Both flanks of a cleaning robot's polyethylene body have a service opening, 374 × 244 mm with 12 mm corners, and we need its cover. The flank is flat there. Six M5 threads surround the opening: measured from its centre, at 0 and 175 mm to either side, 136 mm above and below. Their heads stand 1 mm proud of the skin. The cover must let in cooling air, but electronics start 55 mm above the opening's centre and splashes from a wet floor may not reach them. Expect knocks from trolleys and temperature swings of about 20 °C. The same cover should fit left and right; that makes 600 a year.

A flat cover needs no mould: it is routed from 5 mm grained ABS, tough enough for knocks. A laser would melt the edges and give off poisonous fumes. At 430 × 300 mm it laps the opening by 28 mm all round and hides the screws' threads. Its 40 mm corners have no points to catch on.

The body's polyethylene grows more with heat than ABS. Over the 350 mm between the outer screws, 20 °C makes a difference of about 0.5 mm. The M5 screws therefore pass 6.6 mm holes, which also forgive a moulded body's tolerance.

Ten slots of 130 × 6 mm give about 77 cm² for air, and a finger doesn't fit through them. They are centred 70 mm below the door's middle, so even the top row lies more than 90 mm under the electronics. The pattern is symmetrical, so one cut piece serves both flanks.

The model, in FreeCAD:

```python
"""Side door."""

import FreeCAD as App
import Part
from FreeCAD import Vector

SIDES = (-1, 1)
DOOR = (430, 300, 40)
DOOR_T = 5
DOOR_LAP = 28
VENT, VENT_PITCH, VENT_ROWS, VENT_DROP = (130, 6), 14, 5, 70  # well below the electronics, so that splashes stay off them
CLEAR = {3: 3.4, 4: 4.5, 5: 5.5, 6: 6.6, 8: 9}  # ISO 273 medium


def slot(length, width, height, at):
    """An upright slot along x, with round ends, centred on a place."""
    r = width / 2
    x = length / 2 - r
    edges = [
        Part.LineSegment(Vector(-x, -r, 0), Vector(x, -r, 0)).toShape(),
        Part.Arc(Vector(x, -r, 0), Vector(x + r, 0, 0), Vector(x, r, 0)).toShape(),
        Part.LineSegment(Vector(x, r, 0), Vector(-x, r, 0)).toShape(),
        Part.Arc(Vector(-x, r, 0), Vector(-x - r, 0, 0), Vector(-x, -r, 0)).toShape(),
    ]
    return Part.Face(Part.Wire(edges)).extrude(Vector(0, 0, height)).translated(at)


DOOR_HOLES = [Vector(k * (DOOR[0] / 2 - DOOR[2]), side * (DOOR[1] - DOOR_LAP) / 2, 0) for k in (-1, 0, 1) for side in SIDES]

door = Part.makeBox(DOOR[0], DOOR[1], DOOR_T, Vector(-DOOR[0] / 2, -DOOR[1] / 2, 0))
door = door.makeFillet(DOOR[2], [e for e in door.Edges if e.BoundBox.ZLength > DOOR_T / 2])

vents = [
    slot(*VENT, DOOR_T, Vector(side * (VENT[0] + VENT_PITCH) / 2, (row - (VENT_ROWS - 1) / 2) * VENT_PITCH - VENT_DROP, 0))
    for side in SIDES
    for row in range(VENT_ROWS)
]
holes = [Part.makeCylinder(CLEAR[6] / 2, DOOR_T, at) for at in DOOR_HOLES]
door = door.cut(vents + holes)

result = door
Part.show(result)
```
